Eight spring-loaded contact fingers make up each pole of our 630 A breaker. This part is the body that holds them and swings with them: 12,000 a year.

Measure from the link pin, with the body upright. The finger pin lies 24 behind and 31 above. Both pins are 8 mm and also pass through two steel legs, flat against the body's sides, 64 apart, which end 41 up. A drive link, 8 thick with an eye 18 across, hinges on the link pin at mid-width.

The fingers are 5 thick at a pitch of 7.5, with spacers between them that stand on the body's back, 14 behind. Two springs press each finger, 5.6 in diameter, 49 and 58 up. With the contacts open they are 18.25 long, and the fingers' backs lie 22.5 behind, with 0.25 mm of paper between.

After opening by 16°, the front lands on a rubber pad, 45 to 62 up. The chamber is 84 wide. Arcs burn close above. A fault pushes the fingers sideways and puts an estimated 17 kN on the link.

An insulating body keeps the current out of the contact springs, and BMC also withstands the arc. It is compression moulded, and the two pin bores are then drilled and reamed.

Sixteen pockets, 5.8 in diameter, seat the springs 4 mm behind the front face. Nine fins, 2 thick, part them; the pockets cut into the fins and leave as little as 1.3 mm between neighbouring springs. They reach 3.5 mm past the open fingers' backs, and the inner seven run in the 2.5 mm gaps with 0.25 to spare on each side.

Two cheeks, 58 apart, enclose the stack of 7 x 7.5 + 5 = 57.5 mm. They are only 3 thick, since the steel legs back them. Above the legs the body widens to wings of 82, 1 mm from each chamber wall, so that the walls take a fault's side force.

The link's slot is 8.4 wide. That leaves 55.6 mm of its pin in the body, and 17,000/(8 x 55.6) = 38 MPa if it bears evenly. Two hollows from the front thin the thick middle. The upper front is flat, for the pad.

The model, in CadQuery:

```python
"""Carrier, upright: x = 0 at mid-width, y toward the back, z up. The link pin, the brief's datum, lies at y = 142, z = 147."""

import math
import cadquery as cq


def row(count, pitch, middle=0):
    return [middle + (k - (count - 1) / 2) * pitch for k in range(count)]


SIDES = (-1, 1)
DRAFT = 0.5
PLAY = 0.2  # between plates that turn side by side
CHAMBER_W = 84
LINK_PIN, FINGER_PIN = (142, 147), (166, 178)
CARRIER_W = 64
CARRIER_Y = (135, 156)
CARRIER_Z = (140, 211)
CARRIER_HEAD, CARRIER_SLOPE, LINK_SLOT_TOP = 142, (156, 172), 174
WING_W, WING_Z = CHAMBER_W - 2, 191  # the carrier's wings lean on the chamber's walls under a fault's side force
CARRIER_CORES, CARRIER_CORE_W, CARRIER_CORE_Z = row(2, 36), 14, (158, 186)
FINGERS = row(8, 7.5)
FINGER_T = 5
FINGER_BACK = 164.5
CONTACT_SPRINGS, SPRING_POCKET_Y = [(x, z) for x in FINGERS for z in (196, 205)], 146
FINGER_PITCH = FINGERS[1] - FINGERS[0]
FINS, FIN_T = row(len(FINGERS) + 1, FINGER_PITCH), 2
FIN_Z, FIN_Y = (193, 209), 168  # the comb parts the springs, and stands clear of the fingers
STACK_Z, STACK_Y, STACK_GAP = (150, 187), 174, FINGERS[-1] - FINGERS[0] + FINGER_T + 0.5
SHIELD_T = 0.25
CORE_T = 8
PIN_D = 8
INNER_X = CORE_T / 2 + PLAY
CONTACT_SPRING = (0.9, 5.6, 10, 20.7, FINGER_BACK - SHIELD_T - SPRING_POCKET_Y)  # 34 and 43 N closed: 93 N at a main tip


def spread(depth):
    """How far the draft moves a wall over a depth."""
    return depth * math.tan(math.radians(DRAFT))


def upright(y, span, x=0):
    """A workplane facing +y, centred on a span of z; its coordinates are (z, x)."""
    return cq.Workplane("ZX", origin=(x, y, sum(span) / 2))


def carrier_moulding():
    """The insulating body between the legs: spring pockets in a comb, two cheeks for the stack of fingers, which the legs back, and wings above the legs."""
    (front, back), (low, top), head = CARRIER_Y, CARRIER_Z, CARRIER_HEAD
    half, wing = CARRIER_W / 2, WING_W / 2

    carrier = (
        cq.Workplane("YZ")
        .polyline([
            (front, low + 0.3),
            (back, low),
            (back, top),
            (head, top - 0.3),
            (head, CARRIER_SLOPE[1]),
            (front, CARRIER_SLOPE[0]),
        ])
        .close()
        .extrude(wing, both=True)
        .edges("|X and (not >Y)")
        .fillet(1)
    )

    wings = (
        cq.Workplane("XZ", origin=(0, back, 0))
        .moveTo(-half, low - 1)
        .lineTo(half, low - 1)
        .lineTo(half, WING_Z - 1)
        .tangentArcPoint((half + 1, WING_Z), relative=False)
        .lineTo(wing - 2, WING_Z)
        .tangentArcPoint((wing, WING_Z + 2), relative=False)
        .lineTo(wing, top + 1)
        .lineTo(-wing, top + 1)
        .lineTo(-wing, WING_Z + 2)
        .tangentArcPoint((-wing + 2, WING_Z), relative=False)
        .lineTo(-half - 1, WING_Z)
        .tangentArcPoint((-half, WING_Z - 1), relative=False)
        .close()
        .extrude(back - front, taper=DRAFT)
    )
    carrier = carrier.intersect(wings)

    fins = (
        upright(back, FIN_Z)
        .pushPoints([(0, x) for x in FINS])
        .rect(FIN_Z[1] - FIN_Z[0], FIN_T)
        .extrude(FIN_Y - back, taper=DRAFT)
    )
    cheeks = (
        upright(back, STACK_Z)
        .pushPoints([(0, s * (STACK_GAP + CARRIER_W) / 4) for s in SIDES])
        .rect(STACK_Z[1] - STACK_Z[0], (CARRIER_W - STACK_GAP) / 2)
        .extrude(STACK_Y - back, taper=DRAFT)
    )
    carrier = carrier.union(fins).union(cheeks)

    depth = FIN_Y - SPRING_POCKET_Y
    springs = (
        cq.Workplane("XZ", origin=(0, FIN_Y, 0))
        .pushPoints(CONTACT_SPRINGS)
        .circle((CONTACT_SPRING[1] + 0.2) / 2 + spread(depth))
        .extrude(depth, taper=DRAFT)
    )
    carrier = carrier.cut(springs)

    depth = back - 3.5 - front
    slot = (
        upright(front, (low - 1, LINK_SLOT_TOP))
        .rect(LINK_SLOT_TOP - low + 1 + 2 * spread(depth), 2 * INNER_X + 2 * spread(depth))
        .extrude(depth, taper=DRAFT)
    )
    carrier = carrier.cut(slot)  # for the drive link

    core = cq.Sketch().rect(CARRIER_CORE_Z[1] - CARRIER_CORE_Z[0], CARRIER_CORE_W).vertices().fillet(2)
    for x in CARRIER_CORES:
        carrier = carrier.cut(
            upright(front, CARRIER_CORE_Z, x).placeSketch(core).extrude(back - 5 - front, taper=DRAFT)
        )
    return carrier


pins = (
    cq.Workplane("YZ")
    .pushPoints([LINK_PIN, FINGER_PIN])
    .circle(PIN_D / 2)
    .extrude(CARRIER_W / 2, both=True)
)

result = carrier_moulding().cut(pins)
```
